- Clamps the outer rings of two angular contact bearings in the support block of a ball screw.
- Datum: the block's outer face, on the screw axis.
- The block's bore is 28 mm. The outer bearing lies 4.5 mm inside the face, and only its outer ring may be touched.
- The block's face has four M4 threads, 8.5 mm deep, placed evenly about the axis: 35 mm apart across and 13 mm apart in height.
- A locknut 22 mm in diameter turns with the screw, from 0.5 to 8.5 mm outside the face. A 16.5 mm spacer follows it inward to the bearing.
- A coupling, 35 mm in diameter, turns 10.5 mm outside the face. Nothing may project that far.
- The lower third of the cap hangs in the base's trough, which has a radius of 26 mm about the screw axis.
- The clamping must work even with the narrowest bearings in tolerance.
- Axial load: 2.1 kN at the motor's peak, 3.4 kN if the carriage hits its far stop.
- Speed of the screw: 3,000 rpm. Quantity: 600 a year.

A ring must reach into the bore and press on the outer ring alone, round a turning locknut. The cap is turned from free-cutting steel, then its flange is milled, and it is blackened. Steel suits the thin spigot, whose wall is about 2 mm.

- The spigot is 27.95 mm outside and 5.3 long, for a bearing 4.5 deep. With bearings of full width, the flange thus stands 0.8 mm off the block. Each bearing made for pairing may be 0.25 mm narrow, and two such bearings let the flange down by 0.5 mm. With a spigot of 5 mm it would then lie on the block, with no clamping left. The 5.3 mm leave 0.3 mm for the tolerances of the depths, and 0.7 mm to the coupling.
- The 24 mm bore clears the locknut by 1 mm all round.
- The flange is 9 mm thick and ends 9.8 mm outside the block, 0.7 mm short of the coupling. The four M4 heads are sunk 4.5 mm so that none projects.
- In the worst case each screw carries 3.4 / 4 = 0.85 kN.
- The flange is 46 x 36 mm with its corners cut off by 9 mm, so that it clears the trough by 1.3 mm.

The model, in build123d:

```python
"""Bearing cap.

The origin is on the screw axis at the cap's outer face, 9.8 mm outside the block's face. z runs into the block, y up."""

from build123d import *

CLEAR = {3: 3.4, 4: 4.5, 5: 5.5, 6: 6.6}
COUNTERBORE = {3: 6, 4: 8, 5: 9.5, 6: 11}
LEAD_IN = 0.5  # chamfer at bores
FIXED_L = 25
BEARING_W = 8
THRUST_D = 28
LIP_T = 4.5
SEAT_DEEP = FIXED_L - LIP_T
CAP_T, CAP_W, CAP_H, CAP_CORNER, CAP_BORE = 9, 46, 36, 9, 24
CAP_GAP = 0.8  # left under the flange with bearings of full width; the narrowest pair leaves 0.3
SPIGOT_D, SPIGOT_L = THRUST_D - 0.05, SEAT_DEEP - 2 * BEARING_W + CAP_GAP
CAP_SCREWS = [(a * 17.5, b * 6.5) for a in (-1, 1) for b in (-1, 1)]  # M4, about the axis
CAP_SINK = 4.5
UP = (Align.CENTER, Align.CENTER, Align.MIN)
DOWN = (Align.CENTER, Align.CENTER, Align.MAX)


def under(z, points):
    """Places (x, y) on a face that looks down."""
    return Locations(*[Location((x, y, z), (180, 0, 0)) for x, y in points])


def hole(d, depth, mouth=0):
    Cylinder(d / 2, depth, align=DOWN, mode=Mode.SUBTRACT)
    if mouth:
        lead_in(d, mouth)


def lead_in(d, size=LEAD_IN):
    Cone(d / 2, d / 2 + size, size, align=DOWN, mode=Mode.SUBTRACT)


def counterbored(size, sink, depth, mouth=0):
    hole(COUNTERBORE[size], sink, mouth)
    hole(CLEAR[size], depth)


def cap_outline():
    with BuildSketch() as outline:
        Rectangle(CAP_W, CAP_H)
        chamfer(outline.vertices(), CAP_CORNER)
    return outline.sketch


with BuildPart() as cap:
    extrude(cap_outline(), amount=CAP_T)
    with Locations((0, 0, CAP_T)):
        Cylinder(SPIGOT_D / 2, SPIGOT_L, align=UP)
    chamfer(cap.faces().sort_by(Axis.Z)[-1].edges(), LEAD_IN)
    with under(0, [(0, 0)]):  # shrouds the locknut
        hole(CAP_BORE, CAP_T + SPIGOT_L, LEAD_IN)
    with under(0, CAP_SCREWS):
        counterbored(4, CAP_SINK, CAP_T)

result = cap.part
```
